- Rounds off the electric field at each end of a tap changer's three phases and of its earthed drive.
- Datum: the bars' mid-height, and the upright plane midway between them. The part stands square to the bars.
- Two bars pass through lengthwise: 10 × 70 mm, centred 25 in front, and 10 × 45, centred 25 behind.
- Beside it travel shield discs of 118 diameter, centred on the midway plane, with outer faces 50 above and below the datum. The part must stand out past them in height and depth.
- Support: a flat bracket leg, 56 wide, on the side facing the phase or drive. It has two 5.5 holes 80 in front of the midway plane, 15 above and below the datum.
- 350 kV impulse; at least 140 mm of oil to the cover, whose seat is 257 above the datum.
- Room: 220 deep.
- Load: its own weight.
- Oil at 110 °C.
- 2,400 a year.

Anything sharp would raise the field, so the shield is a closed ring of 16 mm round rod. Aluminium 6061 in the T4 temper is bent hot, at about 370 °C, to one radius, 24 mm on the centre line. Cold, the outer fibres would have to stretch by 8 / 24 = 33%, and T4 breaks at about 22%, so the bends would be likely to crack. The heat softens them, but they carry only the ring's own weight. The ends are butt welded and dressed flush, and the ring is polished.

Outside it measures 176 × 130 mm. It stands 65 − 50 = 15 mm past the discs in height and 88 − 59 = 29 mm in depth. From its top to the cover's seat there are 257 − 65 = 192 mm, which leaves 52 mm for the cover's thickness above the 140 mm asked.

A round rod gives the bracket no seat, so a flat 1.5 mm deep is milled on the front limb, facing the leg. It is 58 mm long for the 56 mm leg and lies within the 66 mm straight between bends. Two M5 holes are drilled 11 mm deep from the flat. They stop about 2 mm short of the far side, so the outward face stays unbroken.

The part in CadQuery (millimetres):

```python
"""Shield loop. A closed ring: the rod's ends are butt welded at the back and dressed flush.

Drawn lying down, with its origin on the datum: x runs to the back, y is the height,
and z runs along the bars, toward the phase or drive.
"""

import math
import cadquery as cq

SIDES = (-1, 1)
CORE = {5: 4.2, 6: 5, 8: 6.8}  # tap drills
LOOP_W, LOOP_H, LOOP_R, LOOP_ROD = 160, 114, 24, 16  # on the centre line
LOOP_SCREWS, LOOP_DEPTH = 30, 11
LOOP_SEAT, LOOP_SEAT_L = 6.5, 58  # a flat for the bracket, from the rod's centre


def point_of(d):
    """Length of a 118 degree drill's point."""
    return d / 2 / math.tan(math.radians(59))


def turned(outline):
    """A solid about Z from its half section, as (diameter, z)."""
    return (
        cq.Workplane("XZ")
        .polyline([(d / 2, z) for d, z in outline])
        .close()
        .revolve(360, (0, 0, 0), (0, 1, 0))
    )


def tapped(m, depth):
    """The room of a blind hole that runs down from z = 0; the thread stops short of the bottom."""
    d = CORE[m]
    return turned(
        [(0, 0), (m, 0), (m, 1.5 - depth), (d, 1.5 - depth), (d, -depth), (0, -depth - point_of(d))]
    )


x, y = LOOP_W / 2, LOOP_H / 2
path = (
    cq.Workplane("XY")
    .moveTo(x, LOOP_R - y)
    .lineTo(x, y - LOOP_R)
    .tangentArcPoint((x - LOOP_R, y), relative=False)
    .lineTo(LOOP_R - x, y)
    .tangentArcPoint((-x, y - LOOP_R), relative=False)
    .lineTo(-x, LOOP_R - y)
    .tangentArcPoint((LOOP_R - x, -y), relative=False)
    .lineTo(x - LOOP_R, -y)
    .tangentArcPoint((x, LOOP_R - y), relative=False)
    .close()
)
loop = cq.Workplane("XZ", origin=(x, LOOP_R - y, 0)).circle(LOOP_ROD / 2).sweep(path)
loop = loop.cut(
    cq.Workplane("XY", origin=(-x, 0, LOOP_SEAT)).box(
        LOOP_ROD, LOOP_SEAT_L, LOOP_ROD, centered=(True, True, False)
    )
)
for side in SIDES:
    loop = loop.cut(tapped(5, LOOP_DEPTH).translate((-x, side * LOOP_SCREWS / 2, LOOP_SEAT)))

result = loop
```
